- Closes the opening in a cargo drone's roof through which the avionics are serviced.
- The opening is 380 × 380 mm in plan, with 80 mm corner radii. Its centre is the datum.
- The hatch must continue the roof's outer surface. Along the centre line this rises 39 mm from the front edge to the rear edge. Halfway along, it falls about 6 mm from the centre to each side edge.
- Four tapped fixing points, M4, lie under the hatch: 12 mm inside the left and right edges, 100 mm ahead of the centre and 100 mm behind it.
- Two satellite aerials of 110 g stand on it, 90 mm left and right of the centre line and 100 mm ahead of the centre. Each has an M12 stud.
- Rain, sun and airflow; a sealing strip is laid over the gap.
- 40 a year.

The hatch has to match a shallow double curve, so a flat cut sheet would stand off the roof. I stretch-form 0.6 mm 5052 over a tool with the roof's shape and trim it to size. The shallow curve needs no deep draw.

A gap of 0.5 mm all round gives an outline of 379 × 379 mm with 79.5 mm corners. The hatch then drops in without fitting by hand, and the sealing strip covers the gap.

Four 4.5 mm holes take the M4 screws. Two 12.5 mm holes take the aerial studs, whose broad bases and nuts clamp the thin sheet. There are no ribs or flanges: the curve and the four fixings have to keep the sheet steady, which should be checked in flight with the aerials fitted.

The model, in build123d:

```python
"""Roof hatch, drawn where it lies in the aircraft: X left, Y aft, Z up. The opening's centre is at X 0, Y -490, where the roof's outer surface is at about Z 1305."""

import math
from bisect import bisect
from collections import namedtuple
from functools import cache
from build123d import *

Z = Vector(0, 0, 1)
LEFT = 1
RIGHT = -1
UPPER = 1
SIDES = {LEFT: "Left", RIGHT: "Right"}
COVER_GAP = 0.5
POD_ROWS = [  # y, half width, belly, crown
    (-1765, 32, 558, 622), (-1720, 108, 484, 692), (-1600, 207, 402, 798), (-1400, 309, 338, 938), (-1220, 377, 309, 1052), (-810, 477, 288, 1246),
    (-400, 505, 288, 1312), (180, 482, 314, 1292), (500, 428, 376, 1248), (800, 343, 478, 1164), (1050, 244, 594, 1058), (1215, 158, 688, 962)]
POD_FULLNESS = (0.055, 0.155)  # how far shoulders and bilges stand out from an ellipse
HUMP, HUMP_ANGLE, HUMP_SPREAD, HUMP_Y = 0.07, 61, 12, (-800, -380, 300, 720)  # raised back over the wing
POD_WALL = 0.6
NOSE_WALL = 4
NOSE_Y, TAIL_Y = POD_ROWS[0][0], POD_ROWS[-1][0]
COWL_SEAM = 660
ROOF_TABS = (-660, -440)
ROOF_HATCH, ROOF_HATCH_Y, ROOF_HATCH_TABS = (380, 380, 80), -490, (-590, -390)
COWL_TABS, COWL_TOP_TABS = [(COWL_SEAM, 680), (COWL_SEAM, 960)], [(COWL_SEAM, 1202)]
TAB_PITCH = 24
HATCH_AERIALS = [(-90, -590), (90, -590)]
AERIAL_STUD = 12
WING_Z = 1122
PITCH = {3: 0.5, 4: 0.7, 5: 0.8, 6: 1, 8: 1.25, 10: 1.5, 12: 1.75}
CLEARANCE = {3: 3.4, 4: 4.5, 5: 5.5, 6: 6.6, 8: 8.4, 12: 12.2}
SINK_D = 17.9
Bore = namedtuple("Bore", "at along d depth kind", defaults=["plain"])  # kind: plain, socket (reamed, ending in the drill's point), reamed, sunk, tapped (through) or blind (tapped)


def sided(place, side):
    """Where the opposite hand of a piece lies, for a place on the left."""
    if side == LEFT:
        return place
    plane = Plane(place)
    flip = lambda v: Vector(-v.X, v.Y, v.Z)
    return Plane(flip(plane.origin), -flip(plane.x_dir), flip(plane.z_dir)).location


def point(place, x=0, y=0, z=0):
    return (place * Pos(x, y, z)).position


def way(place, direction=Z):
    return point(place, *direction) - place.position


def under(seats, d, depth, kind="plain", start=0, within=Location()):
    """The holes along the shanks of screws whose heads lie at seats, in the coordinates of the piece placed at within."""
    local = [within.inverse() * seat for seat in seats]
    return [Bore(point(seat, z=-start), -way(seat), d, depth, kind) for seat in local]


def drill(bores):
    """Cuts holes into the part being built."""
    cutters = []
    for bore in bores:
        plane = Plane(bore.at, z_dir=bore.along)
        cutter = Solid.make_cylinder(bore.d / 2, bore.depth, plane)
        if bore.kind == "blind":
            cutter += Solid.make_cylinder(round(bore.d - PITCH[bore.d] + 0.01, 1) / 2, bore.depth + 3 * PITCH[bore.d], plane)
        if bore.kind == "socket":
            cutter += Solid.make_cone(bore.d / 2, 0.05, 0.3 * bore.d, plane.offset(bore.depth))
        if bore.kind == "sunk":
            cutter += Solid.make_cone(SINK_D / 2, bore.d / 2, (SINK_D - bore.d) / 2, plane)
        cutters.append(cutter)
    if cutters:
        add(cutters, mode=Mode.SUBTRACT)


def solve(function, low, high):
    """Where function changes sign between low and high."""
    below = function(low) < 0
    for _ in range(24):
        middle = (low + high) / 2
        low, high = (middle, high) if (function(middle) < 0) == below else (low, middle)
    return low


def from_nose(y):
    """A measure along the pod that grows evenly round its blunt tip."""
    return math.sqrt(y - NOSE_Y + 4)


@cache
def pod_row(y):
    """Half width, belly and crown at y, on blended parabolas through the rows."""
    runs, run = [from_nose(row[0]) for row in POD_ROWS], from_nose(y)
    k = min(max(bisect(runs, run) - 1, 0), len(runs) - 2)
    share = min(max((run - runs[k]) / (runs[k + 1] - runs[k]), 0), 1)

    def parabola(middle, column):
        middle = min(max(middle, 1), len(runs) - 2)
        three = range(middle - 1, middle + 2)
        return sum(POD_ROWS[a][column] * math.prod((run - runs[b]) / (runs[a] - runs[b]) for b in three if b != a) for a in three)

    return [parabola(k, column) * (1 - share) + parabola(k + 1, column) * share for column in (1, 2, 3)]


def ease(value, start, stop):
    share = min(max((value - start) / (stop - start), 0), 1)
    return share - math.sin(2 * math.pi * share) / (2 * math.pi)


def pod_point(y, angle, wall=0):
    """A point of the section at y, wall under the surface. The angle runs from the left flank over the crown."""
    half, belly, crown = pod_row(y)
    c, s = math.cos(math.radians(angle)), math.sin(math.radians(angle))
    full = (POD_FULLNESS[0] * (1 + s) + POD_FULLNESS[1] * (1 - s)) / 2 * (half / max(row[1] for row in POD_ROWS)) ** 1.5
    hump = HUMP * (ease(y, *HUMP_Y[:2]) - ease(y, *HUMP_Y[2:]))
    swell = 1 + full * abs(2 * s * c) ** 2.7 + hump * sum(math.exp(-((angle - a) / HUMP_SPREAD) ** 2) for a in (HUMP_ANGLE, 180 - HUMP_ANGLE))
    outside = Vector(half * swell * c, y, (belly + crown) / 2 + (crown - belly) / 2 * swell * s)
    if not wall:
        return outside
    normal = pod_plane(y - wall / 2, angle).z_dir
    return outside - Vector(normal.X, 0, normal.Z) * (wall / (1 - normal.Y ** 2))


def pod_plane(y, angle):
    """The tangent plane of the pod: X aft, Z outward."""
    aft, across = pod_point(y + 0.1, angle) - pod_point(y - 0.1, angle), pod_point(y, angle + 0.05) - pod_point(y, angle - 0.05)
    return Plane(pod_point(y, angle), aft, aft.cross(across))


def flank_angle(y, z, wall=0):
    return solve(lambda a: pod_point(y, a, wall).Z - z, -90, 90)


def crown_place(x, y, face=UPPER):
    return pod_plane(y, solve(lambda a: pod_point(y, a).X - x, 0, 180 * face)).location


def pod_section(y, wall, count=36):
    step = 360 / count
    angles = [-90 + (k + 0.5) * step for k in range(count)]
    points = [pod_point(y, a, wall) for a in angles]
    handles = [(pod_point(y, a + 0.25, wall) - pod_point(y, a - 0.25, wall)) * (step / 1.5) for a in angles]
    return Wire([Edge.make_bezier(points[k - 1], points[k - 1] + handles[k - 1], points[k] - handles[k] * 0.999, points[k]) for k in range(count)])


@cache
def pod_body(wall=0, count=44):
    """The whole pod, wall under its surface; inside it is shut at the nose and open at the tail. The sections crowd toward both ends."""
    return Solid.make_loft([pod_section(NOSE_Y + wall + (TAIL_Y - NOSE_Y) * math.sin(math.pi / 2 * k / count) ** 2, wall) for k in range(count + 1)])


@cache
def pod_wall(wall):
    return pod_body() - pod_body(wall)


def seam_tab(y, z, upright=False):
    """On the left flank, where a tab bridges a seam; X runs across the seam."""
    return pod_plane(y, flank_angle(y, z)).location * Rot(0, 0, 90 * upright)


TABS = ([(seam_tab(y, WING_Z, True), ("side", "roof")) for y in ROOF_TABS] + [(crown_place(ROOF_HATCH[0] / 2, y) * Rot(0, 0, 90), ("roof", "hatch")) for y in ROOF_HATCH_TABS]
        + [(seam_tab(*at), ("side", "cowl")) for at in COWL_TABS] + [(seam_tab(*at), ("roof", "cowl")) for at in COWL_TOP_TABS])


def tab_screws(shell, sides=(LEFT,)):
    return [sided(place * Pos((k - 0.5) * TAB_PITCH, 0, 0), side) for side in sides for place, shells in TABS for k in (0, 1) if shells[k] == shell]


def through_shell(seats, d):
    return under(seats, d, NOSE_WALL + 8, start=-4)


def roof_hatch_outline(gap=0):
    with BuildSketch(mode=Mode.PRIVATE) as outline:
        with Locations((0, ROOF_HATCH_Y)):
            RectangleRounded(ROOF_HATCH[0] - 2 * gap, ROOF_HATCH[1] - 2 * gap, ROOF_HATCH[2] - gap)
    return outline.sketch


def roof_hatch_holes():
    return through_shell(tab_screws("hatch", SIDES), CLEARANCE[4]) + through_shell([crown_place(*at) for at in HATCH_AERIALS], AERIAL_STUD + 0.5)


with BuildPart() as part:
    add(pod_wall(POD_WALL))
    extrude(Pos(0, 0, WING_Z) * roof_hatch_outline(COVER_GAP), 300, dir=Z, mode=Mode.INTERSECT)
    drill(roof_hatch_holes())

result = part.part
```
